Keep fingers, cables and rubble away from a slew pinion that hangs under a turntable. Measure from the pinion's axis and down from the underside of the guard's flange.

The pinion is 88 mm across its tips and lies between 15 and 55 mm down; its screw head ends at 71. The fixed deck is 118 mm down. On it, under the skirt, lies a fixed round seat of 190 mm radius about the slew axis, with its top 112 mm down. The flange is a 3 mm aluminium plate whose rim round the pinion runs from radius 64 to 86. Toward the slew axis, 220 mm away, the guard must meet a round skirt of 190 mm outside radius about that axis, and leave the mesh open.

It turns with the turntable and bears only knocks. Sawdust and splashes. We build 20 a year.

A strip of 2 mm 5052 sheet, laser-cut and rolled to an arc, can do this without any tool. The alloy rolls cold without cracking and welds to the aluminium flange.

The outside radius is 70 mm, which leaves 4 mm of the flange's rim inside the band and 16 mm outside, so there's a ledge on both sides for the weld. Inside, 68 mm leaves 24 mm to the pinion's tips.

The arc covers 248°. Its two ends fall where this circle cuts the skirt's 190 mm circle, so the two bands close the outline together and the mesh stays free.

It is 111 mm high. That covers the pinion and its screw head with 40 mm to spare, and leaves 7 mm above the fixed deck and 1 mm above the height of the seat.

Fingers set that height. A band of 88 mm would swing clear of more rubble, but a hand fits through the 30 mm under it, and the pinion's teeth would start only 33 mm above its edge, where ISO 13857 asks for 850 mm behind such a slot. Up to 8 mm, a slot needs only 20 mm behind it, and here the teeth start 56 mm up; a wider one would need 80 mm. The guard pushes larger rubble along, so the deck has to be kept clear.

The skirt has to come down too. At 88 mm it leaves 24 mm above its seat, and fingers still get in there. Its designer is asked to make it 106 mm high, 6 mm above the seat.

CAD program (FreeCAD, mm):

```python
"""Pinion guard, round the pinion's axis. z = 0 is its lower edge, and z points up to the flange, which its top edge meets."""

import FreeCAD as App
import Part
from FreeCAD import Vector
from math import acos, degrees


SLEW_MODULE = 4
RING_TEETH = 90
PINION_TEETH = 20
PINION_X = SLEW_MODULE * (RING_TEETH + PINION_TEETH) / 2
GUARD_R = 190
GUARD_LOBE = 70
GUARD_T = 2
GUARD_H = 111  # leaves 7 above the deck, too little for a hand; the skirt has a height of its own
GUARD_MEET = (GUARD_R**2 - GUARD_LOBE**2 + PINION_X**2) / (2 * PINION_X)  # how far from the slew axis, toward the pinion's, skirt and pinion guard meet
LOBE_ANGLE = 2 * degrees(acos((GUARD_MEET - PINION_X) / GUARD_LOBE))


def rolled_band(radius, angle):
    section = Part.Face(Part.makePolygon([
        Vector(radius - GUARD_T, 0, 0),
        Vector(radius, 0, 0),
        Vector(radius, 0, GUARD_H),
        Vector(radius - GUARD_T, 0, GUARD_H),
        Vector(radius - GUARD_T, 0, 0),
    ]))
    return section.revolve(Vector(0, 0, 0), Vector(0, 0, 1), angle)


def make_pinion_guard():
    return rolled_band(GUARD_LOBE, LOBE_ANGLE)


result = make_pinion_guard()
Part.show(result)
```
